Two upright plates join the tops of a server lifter's rising mast and carry its rope sheaves between them. Heights are from the uprights' tops.

- The uprights are channels, 68 mm inside and 6 mm thick, open towards each other. Their outer faces are 458 mm apart, and their corner radii reach 6 mm. One plate lies against each pair of flanges, which have 11 mm holes 27 mm in from the outer faces, 21 mm down.
- Two 20 mm sheave axles, 140 mm apart and 18 mm down, end in the plates and must be held endways. Each end presses down with 2.0 kN, or 4.0 kN on one axle if a rope fails.
- The carriage's last stop meets the plate's lower edge, 68 mm down.
- A cap's roof is 38 mm up. Its M5 screws enter the plates' ends 22 mm up.
- Sheaves must be replaceable. 600 a year.

The sheaves' load should not hang on screws. Each plate therefore has a shoulder at both ends that rests on the uprights' 6 mm webs. With 10 mm plate and one rope, 2.62 kN on 60 mm² is 44 MPa. An M10 thread at each end only keeps the plate against the flange.

Below the shoulders the plate is 434 mm long, 12 mm shorter than the space between the webs, to clear the corner radii.

It is laser-cut from S355. At the axle it carries 2.62 kN × 156 mm = 409 N m. The section there is 82 mm high, so the stress is about 40 MPa. The thickness comes from the axle seats instead: they are 7 mm deep and leave a 3 mm floor that holds the axles endways. At 20.25 mm they let the axles drop in by hand.

Ears at both ends rise 34 mm, under the cap, with an M5 thread in each end face. Six 4.5 mm holes complete the plate, which is powder-coated with its axle seats and threads masked: a coat of 0.12 mm on the seats' walls would take 0.24 mm of the axles' 0.25 mm play.

CAD program (OpenSCAD, mm):

```openscad
// Head plate. The origin is midway between the axle seats, 18 mm below the uprights' tops, at half the plate's thickness.
// x runs along the plate, y is up, and the seats open towards +z.
// The constants give heights from the floor with the mast raised, where the uprights' tops are at 2896.

$fn = 96;
eps = 0.01;

SIDES = [-1, 1];  // near, far
CLEARANCE_M4 = 4.5;  // holes for screws; tapped holes are drawn at the thread's size
PLAY = 0.2;
PAD_SHIM = 0.8;
FRAME_Y = 255;
INNER_T = 6;
INNER_TOP = 2896;
RAIL_T = 15;
PAD = [70, 36, 10];
B6204 = [20, 47, 14];
HEAD_T = 10;
HEAD_Z = 2828;
HEAD_EAR = [30, 2930];
HEAD_SCREW = [202, 2875];
CAP_TOP = 2936;
CAP_T = 2;
CAP_SCREW_Z = 2918;
HEAD_HOLES = [110, [2849, 2863, 2877]];
HEAD_SEAT = 7;
HEAD_ROOT = 6;
SHEAVE_Y = 70;
SHEAVE_D = 108;
KEEPER_GAP = 2;  // from the sheaves' rims to the cap, which keeps a slack rope in its groove
SPACER_BORE = B6204[0] + 0.25;
INNER_Y = FRAME_Y - PAD_SHIM - PAD[2] - PLAY - RAIL_T;
SHEAVE_Z = CAP_TOP - CAP_T - KEEPER_GAP - SHEAVE_D / 2;

// A drilled hole with its point, down from z = 0.
module blind(d, depth) {
    rotate_extrude()
        polygon([[0, eps], [d / 2, eps], [d / 2, -depth], [0, -depth - 0.3 * d]]);
}

module outline() {
    side = INNER_Y - INNER_T - HEAD_ROOT;
    ear = HEAD_EAR[0];
    top = HEAD_EAR[1];
    half = [
        [side, HEAD_Z], [side, INNER_TOP], [INNER_Y, INNER_TOP], [INNER_Y, top], [INNER_Y - ear, top],
        [INNER_Y - 2 * ear, INNER_TOP + 14]
    ];
    polygon(concat(half, [for (i = [len(half) - 1 : -1 : 0]) [-half[i][0], half[i][1]]]));
}

module plate() {
    linear_extrude(height = HEAD_T, center = true)
        translate([0, -SHEAVE_Z])
            difference() {
                outline();
                for (s = SIDES) {
                    for (z = HEAD_HOLES[1])
                        translate([s * HEAD_HOLES[0], z])
                            circle(d = CLEARANCE_M4);
                    translate([s * HEAD_SCREW[0], HEAD_SCREW[1]])
                        circle(d = 10);
                }
            }
}

difference() {
    plate();
    for (s = SIDES) {
        translate([s * SHEAVE_Y, 0, HEAD_T / 2 - HEAD_SEAT])
            cylinder(d = SPACER_BORE, h = HEAD_SEAT + eps);
        translate([s * INNER_Y, CAP_SCREW_Z - SHEAVE_Z, 0])
            rotate([0, s * 90, 0])
                blind(5, 14);
    }
}
```
